- Holds two 12 V batteries in place on the floor of a narrow cabinet on a container carrier.
- Batteries: 330 x 180 x 280 high at most, upright edges rounded to 15, 42 kg each. They stand in line along the cabinet's depth, with their centres 430 apart.
- Each is held down by a bar over its lid and two M10 rods, 226 apart across the battery's middle. The rods screw in at floor level.
- Cabinet floor: 953 deep and 404 wide inside, flat steel sheet. A 20 mm drain hole lies 37 mm from the front edge and must stay open.
- Loads: braking at 0.25 g, and bumps from yard paving.
- Batteries are changed by hand from the front.
- 100 a year.

The batteries can stand on the cabinet's floor, so the tray only has to stop them sliding and give the rods a thread. A flat frame does both. It is 820 x 270, laser cut from 12 mm S235 and welded to the floor.

Each window is 331 x 181, which leaves 0.5 mm all round the largest case. The battery drops in easily and can't hammer about.

The rods set the thickness. They screw straight into the frame, and 12 mm gives an M10 thread more than its own diameter. Each hole has about 17 mm of steel on both sides.

Between the windows 99 mm is left. With the batteries near the middle of the cabinet's depth, the frame ends short of the drain.

The model, in build123d:

```python
"""Battery tray. A frame on the cabinet's floor, in which the two 12 V batteries stand.

X runs along the cabinet's depth. The origin is in the middle of the frame, halfway through its thickness; BUFFER_X is measured from the vehicle's middle.
"""

from build123d import *

BUFFER = (330, 180, 280)
BUFFER_X = (760, 1190)
BUFFER_TRAY = (820, 270, 12)
BUFFER_PLAY = 0.5
CLAMP_RODS = 226
SIDES = (1, -1)


def holes(d, *places):
    """Round holes in the open sketch."""
    with Locations(*places):
        Circle(d / 2, mode=Mode.SUBTRACT)


def window(w, h, r, *places):
    with Locations(*places):
        RectangleRounded(w, h, r, mode=Mode.SUBTRACT)


TRAY_MID = sum(BUFFER_X) / 2

with BuildPart() as tray:
    with BuildSketch():
        RectangleRounded(*BUFFER_TRAY[:2], 10)
        for x in BUFFER_X:
            window(BUFFER[0] + 2 * BUFFER_PLAY, BUFFER[1] + 2 * BUFFER_PLAY, 10, (x - TRAY_MID, 0))
            holes(10, *[(x - TRAY_MID, s * CLAMP_RODS / 2) for s in SIDES])
    extrude(amount=BUFFER_TRAY[2] / 2, both=True)

result = tray.part
```
